We need a seal between the plastic tub and lid of an outdoor machine's electronics box. It keeps out rain and hose splash, and must survive the lid being lifted for repairs.

The tub has a groove 4.5 mm wide and 3 mm deep. Its centreline runs 1.75 mm outside a polygon with corners at x, y = (-138, ±84), (-114, ±108), (232, ±108) and (330, ±42) mm; the centreline's corners have a radius of 19.75 mm. The lid's flat flange, 3.5 mm of plastic, closes down onto the groove's edges. Its screws stand up to 135 mm apart, so the seal must not push the flange up between them. There is no pressure to hold beyond slight breathing. Temperatures are those of a garden in sun and frost. Quantity: 30,000 a year.

A flange held only every 135 mm calls for a soft seal with a long stroke. I use silicone of 40 Shore A, which stays elastic in frost and sun, moulded as one closed loop so that no joint can leak.

The section is a hollow arch on two feet, 4 mm wide and 4.2 high, with a 1 mm wall. The lid presses it down to 3 mm, a squeeze of 1.2 mm or 29%. That leaves some squeeze where the flange bows.

A solid section of the same outline would have an area of 15.1 mm² in a groove of 13.5 mm². Rubber hardly compresses, so it would hold the lid open. The arch has only about 9 mm² and can fold into its own hollow.

It has 0.25 mm of play on each side, so it drops into the groove without stretching.

The model, in build123d:

```python
"""Rim seal.  The arch is softer than the lid's flange, so it stays squeezed between the screws."""

import math
from build123d import *

TUB_PLAN, TUB_CORNER = [(-138, 84), (-114, 108), (232, 108), (330, 42)], 18
GROOVE = (-0.5, 4, 3)
RIM_SEAL = (4, 4.2, 1)  # a hollow arch of 40 Shore A: width, free height, wall


def both(half):
    """The whole outline, counter-clockwise, from its left half."""
    return [(x, -y) for x, y in half] + list(half)[::-1]


def grown(points, by):
    """A counter-clockwise polygon with its sides moved outward."""
    corners = [Vector(p) for p in points]
    normals = [(b - a).normalized().cross(Vector(0, 0, 1)) for a, b in zip(corners, corners[1:] + corners[:1])]
    return [tuple(p + (m + n) * (by / (1 + m.dot(n))))[:2] for p, m, n in zip(corners, normals[-1:] + normals, normals)]


def outline(points, by=0, radius=0):
    """A polygon, moved outward by `by`, with round corners that stay concentric."""
    corners = [Vector(p) for p in grown(points, by)]
    radii = radius if isinstance(radius, (list, tuple)) else [radius] * len(corners)
    arcs = []
    for a, b, c, r in zip(corners[-1:] + corners, corners, corners[1:] + corners[:1], radii):
        back, on = (a - b).normalized(), (c - b).normalized()
        r = r and r + (by if on.cross(back).Z > 0 else -by)
        half = math.radians(back.get_angle(on) / 2)
        reach = r / math.tan(half)
        arcs.append((b + back * reach, r and b + (back + on).normalized() * (r / math.sin(half) - r), b + on * reach))
    edges = []
    for (start, middle, end), following in zip(arcs, arcs[1:] + arcs[:1]):
        edges += [Edge.make_three_point_arc(start, middle, end)] if isinstance(middle, Vector) else []
        edges.append(Edge.make_line(end, following[0]))
    return Wire(edges)


(wide, high, wall), middle = RIM_SEAL, (GROOVE[0] + GROOVE[1]) / 2
leg, springing = (wide - wall) / 2, high - wide / 2
with BuildPart() as seal:
    with BuildSketch(Plane.XZ.shift_origin((TUB_PLAN[-1][0] + middle, 0, 0))):
        with BuildLine(mode=Mode.PRIVATE) as arch:
            Line((leg, wall / 2), (leg, springing))
            CenterArc((0, springing), leg, 0, 180)
            Line((-leg, springing), (-leg, wall / 2))
        SlotArc(arch.wire(), wall)
    sweep(path=outline(both(TUB_PLAN), middle, TUB_CORNER))

result = seal.part
```
